The moving end of a cable chain needs a seat on the side of an upright that travels fore and aft. Your piece is that seat.

Datum: the point on the chain end's underside midway between its two screw holes; x to the right, y along the travel, z up.

- The upright's flat side is at x = -23. Two M4 screws come through it at y = -8 and 8, z = -6, and reach 8.5 mm into your piece.
- The chain end's floor reaches from x = -18 to 18. It is held by M3 screws from above at x = -11 and 11, y = 0.
- A fixed rib stands at x = 25, and a beam that moves along lies at z = -38.

Chain and cables load the seat with up to 10 N, down or along the travel, 150 mm back and forth all day. Dry room. Five a year.

Ten newtons, 23 mm out from the upright, is a moment of only 0.23 N m, so threads set the size and not strength. On a 28 x 12 mm root the stress is below 1 MPa.

The M4 screws enter from the side, 6 mm down. A thickness of 12 mm centres them and leaves 4 mm of metal above and below each thread. The 28 mm width leaves 4 mm outside each of them.

The block runs from x = -23 to 18: it carries the chain end's floor to its outer edge and stays 7 mm clear of the rib. The M3 holes are tapped right through, which is simpler than blind holes and lets chips fall out. They lie on the centre line, between the two M4 holes, so the threads do not meet.

At five a year it is a plain block milled from 6061 aluminium. A folded bracket would need nuts or inserts to give the M4 screws the same grip.

The part in build123d (millimetres):

```python
"""Chain block. Stands out from the upright's flat side; the chain end sits on its origin."""

from build123d import *

RIGHT = Vector(1, 0, 0)
UP = Vector(0, 0, 1)
DOWN = -UP
PITCH = {3: 0.5, 4: 0.7, 5: 0.8, 6: 1, 8: 1.25, 10: 1.5}
TAP_DRILL = {3: 2.5, 4: 3.3, 5: 4.2, 6: 5, 8: 6.8, 10: 8.5}
RISER_X = 215
RISER_T = 12
LINK_FIX = (-11, 11)
Y_CHAIN_X = 244
CHAIN_BLOCK_FIX = (-8, 8)
CHAIN_BLOCK_T = 12


def seat(at, out, along=None):
    """A place whose z points out, and whose x lies along."""
    return Plane(origin=Vector(at), x_dir=along, z_dir=out).location


def slab(x0, x1, y0, y1, z0, z1, mode=Mode.ADD):
    with Locations(((x0 + x1) / 2, (y0 + y1) / 2, (z0 + z1) / 2)):
        Box(abs(x1 - x0), abs(y1 - y0), abs(z1 - z0), mode=mode)


def boss(points, way, d, length, mode=Mode.ADD):
    with Locations(*[seat(at, way) for at in points]):
        Cylinder(d / 2, length, align=(Align.CENTER, Align.CENTER, Align.MIN), mode=mode)


def drill(points, way, d, depth):
    boss(points, way, d, depth, Mode.SUBTRACT)


def tap(points, way, thread, depth):
    """Blind tapped holes, drilled three pitches deeper."""
    drill(points, way, thread, depth)
    drill(points, way, TAP_DRILL[thread], depth + 3 * PITCH[thread])


root = RISER_X + RISER_T / 2 - Y_CHAIN_X
with BuildPart() as block:
    slab(root, 18, -14, 14, -CHAIN_BLOCK_T, 0)
    drill([(x, 0, 0) for x in LINK_FIX], DOWN, 3, CHAIN_BLOCK_T)  # M3
    tap([(root, y, -CHAIN_BLOCK_T / 2) for y in CHAIN_BLOCK_FIX], RIGHT, 4, 10)

result = block.part
```
